A spring-loaded lever protects a snow blade's lift. It swings on a pin, and this part carries the pin behind the blade. The datum is the pin's centre; sizes in mm.

1. Pin: 8 diameter, horizontal, across the machine.
2. The lever has two cheeks, 21.5 apart inside, one on each side of this part. They swing 9.8 degrees.
3. The part is welded to the back of a tube 30 high, with walls of 2 and corners rounded to 3. The tube's face is 48.2 ahead of the pin at pin height and leans 29 degrees from vertical, its lower edge further forward.
4. Worst load from the pin: 2,080 N forward and 760 N upward together.
5. Snow and slush, no lubrication.
6. One for each blade, 300 a year.

The load is mostly a straight push into the tube, so a short length of solid bar is the plainest answer. I take 20 mm square S235: it fits between the cheeks with 0.75 on each side, and its flat sides guide them.

One end is sawn at 29 degrees so that it stands flat on the leaning tube. Along that cut it is 23 high, and the tube's face is flat for 24 between its rounded corners. The welds along the two sides lie on the flat; those above and below run onto the rounding, so I don't count on them. The other end is square, 12 behind the pin.

The 8.2 hole is drilled across the bar. The upward 760 N bends the bar at the weld: 760 x 48 / 1,333 = 27 MPa. The two side welds, 23 long with a throat of 2, take that bending alone at 760 x 48 / (2 x 2 x 23² / 6) = 103 MPa, which S235 bears. The pin bears on 8 x 20 mm at 14 MPa, low enough for a joint that moves only when the blade hits something.

CAD program (FreeCAD, mm):

```python
"""Lever block. Sawn from square bar along x, about its pin: x to the rear, y up, z along the pin. The mitred end stands on the tube."""

import FreeCAD as App
import Part
from FreeCAD import Vector
from math import cos, radians, sin, tan

BLADE_T = 3
BLADE_R = 320
BLADE_Y = -258
BLADE_Z = 243
BLADE_DOWN = 29
STIFFENER = 20
LOW_STIFFENER_UP = 12
LEVER_Y = -224
BLOCK = 20
EAR_R = 12
EAR_HOLE = 8.2


def polar(r, angle, about=(0, 0)):
    return about[0] + r * cos(radians(angle)), about[1] + r * sin(radians(angle))


BLADE_CENTRE = (BLADE_Y - BLADE_R, BLADE_Z)
BLADE_BACK = BLADE_R + BLADE_T


def along_blade(r, angle, on):
    """The point on the blade's tangent at that angle, so far up it, as the machine's (y, z): to the rear and up."""
    return polar(on, angle + 90, polar(r, angle, BLADE_CENTRE))


BLOCK_Y = along_blade(BLADE_BACK + STIFFENER, -BLADE_DOWN, LOW_STIFFENER_UP)[0]

foot, lean = BLOCK_Y - LEVER_Y, BLOCK / 2 * tan(radians(BLADE_DOWN))
profile = Part.makePolygon([
    Vector(foot - lean, -BLOCK / 2, -BLOCK / 2),
    Vector(EAR_R, -BLOCK / 2, -BLOCK / 2),
    Vector(EAR_R, BLOCK / 2, -BLOCK / 2),
    Vector(foot + lean, BLOCK / 2, -BLOCK / 2),
    Vector(foot - lean, -BLOCK / 2, -BLOCK / 2),
])
block = Part.Face(profile).extrude(Vector(0, 0, BLOCK))
block = block.cut(Part.makeCylinder(EAR_HOLE / 2, BLOCK + 2, Vector(0, 0, -BLOCK / 2 - 1)))

result = block
Part.show(result)
```
